Design the top plate of a control cabinet that is craned into place by its roof. The cabinet's sheet walls are 1.5 mm thick and 650 × 450 mm outside, with corners of 3 mm radius, and the plate is welded onto them. Four M8 eye bolts with nuts stand on a grid of 590 × 390 mm about the middle and lift roughly 100 kg between them with straight pulls. A signal lamp, 260 mm tall on an M12 stem, stands, seen from the door, 203 mm to the right of the middle and 135 mm towards the back. The workshop is dusty, and 40 cabinets are built a year.

Lifting decides the thickness. Each eye bolt pulls 245 N, 30 mm from the nearest edge. Taking a strip 60 mm wide as a cantilever to the wall, the stress is 245 × 30 / 90 = 82 N/mm² in 3 mm sheet. With 1.5 mm sheet like the walls it would be four times as much, about 330, and the roof would stay bent.

So the plate is 3 mm DC01, flat and without folds. Its outline of 650 × 450 mm with 3 mm corners follows the walls, which gives one continuous weld and no ledge inside.

The laser cuts everything in one go: four 9 mm holes for the eye bolts and one of 13 mm for the lamp's stem. There are no other openings for dust to enter. Powder coating follows the welding.

The model, in OpenSCAD:

```openscad
/*
Cabinet roof. The origin is in the middle of its underside; the door is on the +y side, so the right as seen from the door is -x and the cabinet's back is -y.
*/

$fn = 96;

eps = 0.01;

clear_8 = 9;
clear_12 = 13;
cabinet = [650, 450, 1460];
lid_t = 3;
lamp_at = [-203, -135];
eye_grid = [590, 390];
corner = 3;

module grid(dx, dy, nx = 2, ny = 2) {
    for (i = [0 : nx - 1], j = [0 : ny - 1])
        translate([(i - (nx - 1) / 2) * dx, (j - (ny - 1) / 2) * dy])
            children();
}

module roof_holes() {
    grid(eye_grid.x, eye_grid.y)
        circle(d = clear_8);
    translate(lamp_at)
        circle(d = clear_12);
}

module outline() {
    offset(r = corner)
        square([cabinet.x - 2 * corner, cabinet.y - 2 * corner], center = true);
}

difference() {
    linear_extrude(lid_t)
        outline();
    translate([0, 0, -eps])
        linear_extrude(lid_t + 2 * eps)
            roof_holes();
}
```
